We need a seat for the backup battery in the base of a gait trainer. The battery weighs 5.2 kg and measures 100 mm across, 160 mm fore and aft and 135 mm high. Its two ears are 4 mm thick, with 4.5 mm holes on its centre line, 87 mm ahead of and behind its middle.

It sits over two parallel mild steel tubes of the welded base, each 76.2 mm wide with level tops. Taking the battery's middle as datum, one tube's centre is 110 mm behind and the other's 70 mm ahead. There is no access from below at the ears, because the tubes lie under them. Other equipment begins 62 mm to either side of the middle. The base is painted after welding and stands indoors, but it is rolled and lifted in transport. 50 a year.

The tray has to bridge the 104 mm between the tubes and give the ears something to screw into from above. A flat plate does both, so it is laser-cut from S235, which welds to the tubes and is painted with them.

It is 200 mm long. That covers the 174 mm between the ear holes and laps 28 mm onto the rear tube and 68 mm onto the front one for welding. At 106 mm wide it leaves 3 mm beside the battery and stays inside the 62 mm limit on each side.

The thread sets the thickness, not the weight: 51 N at mid-span bends the plate at only about 3 MPa. At 4.76 mm, each M4 hole gives an M4 × 8 screw 4 mm of thread under the ear, and the screw's tip stays clear of the tube below. The corners are rounded to 8 mm.

CAD program (OpenSCAD, mm):

```openscad
// Battery tray.

$fn = 96;

HEAVY = 4.76;
BATTERY = [100, 160, 135];  // the battery's sizes run across, fore and aft, and up
BATTERY_TRAY = [106, 200];
CORNER = 8;
EAR = 7;
BATTERY_SCREWS = [for (end = [-1, 1]) [0, end * (BATTERY[1] / 2 + EAR)]];
eps = 0.01;

module rounded_rectangle(size, r) {
    offset(r) offset(delta = -r) square(size, center = true);
}

difference() {
    linear_extrude(HEAVY) rounded_rectangle(BATTERY_TRAY, CORNER);
    for (p = BATTERY_SCREWS)
        translate([p[0], p[1], -eps]) cylinder(h = HEAVY + 2 * eps, r = 4 / 2);
}
```
